Inside a motor's power connector, the earth pin must be joined to the metal housing. Take the pin's centre as datum, on the flat plastic base that the part lies on.

1. Pin: a 1.21 mm tail passes down through the part, and the pin's 1.6 mm shoulder rests on it. The joint is soldered.
2. Housing: an M3 screw at (-3.3, -7), with a washer 5.6 across, clamps the part and leads to the metal.
3. Between the two stands a plastic wall from y = -2.4 to -3.3, with a window 3.3 wide and 0.7 high at the base. The far wall begins at y = 2.4.
4. It works beside a 0.75 mm² earth lead and should add no more than 1 milliohm.
5. The part must not turn as the screw is tightened.
6. 20,000 a year.

A flat part that conducts, solders well and is needed by the thousand is a stamping. Brass C260 in 0.5 strip passes the 0.7 window with room to spare.

A tongue 3 wide runs through the window and ends 0.6 short of the far wall. Its 1.25 hole fits the tail closely for solder, and the pin's shoulder covers the hole's rim. The section left beside the hole is (3 - 1.25) × 0.5 = 0.88 mm². Over 8 mm of brass that is about 0.6 milliohm.

Outside the wall the tag widens to 9.4 and surrounds the 3.4 screw hole, so the washer bears on metal all round. The wide part stops about 0.3 from the wall. Pin and window together keep the tag from turning with the screw. The outer corners are rounded to about 3, except the one close beside the tongue, which has 0.5.

The part in build123d (millimetres):

```python
"""Earth tag. The origin is the middle of the connector, on its plastic base; the earth pin's centre is at x = 10.5, y = 0."""

from build123d import *

SHROUD_L = 6.6
BASE_SCREW = (7.2, -7)
PIN_PITCH = 4.2
PIN_X = [PIN_PITCH * (k - 2.5) for k in (0, 1, 2, 5)]  # U, V, W and earth; the two brake places stay empty
TAG_T, TAG_TONGUE, TAG_HOLE = 0.5, 3, 1.25
CLEARANCE = {2.5: 2.9, 3: 3.4, 4: 4.5}


def outline(points):
    """A face through (x, y) points; a third number rounds that corner."""
    with BuildSketch() as sketch:
        with BuildLine():
            Polyline(*[p[:2] for p in points], close=True)
        make_face()
        for x, y, radius in (p for p in points if len(p) == 3):
            fillet(sketch.vertices().sort_by_distance((x, y, 0))[0], radius)
    face = sketch.face()
    return face if face.normal_at().Z > 0 else -face


def tag_outline():
    x, y = BASE_SCREW
    left, right, wall = PIN_X[3] - TAG_TONGUE / 2, PIN_X[3] + TAG_TONGUE / 2, -SHROUD_L / 2 - 0.3
    return [(x - 3.3, y - 3, 2.9), (right + 1.3, y - 3, 3), (right + 1.3, wall, 0.5), (right, wall, 0.25), (right, 1.8, 0.8), (left, 1.8, 0.8), (left, wall, 0.25), (x - 3.3, wall, 2.9)]


with BuildPart() as tag:
    extrude(outline(tag_outline()), amount=TAG_T)
    with Locations(BASE_SCREW):
        Hole(CLEARANCE[3] / 2)
    with Locations((PIN_X[3], 0)):
        Hole(TAG_HOLE / 2)

result = tag.part
```
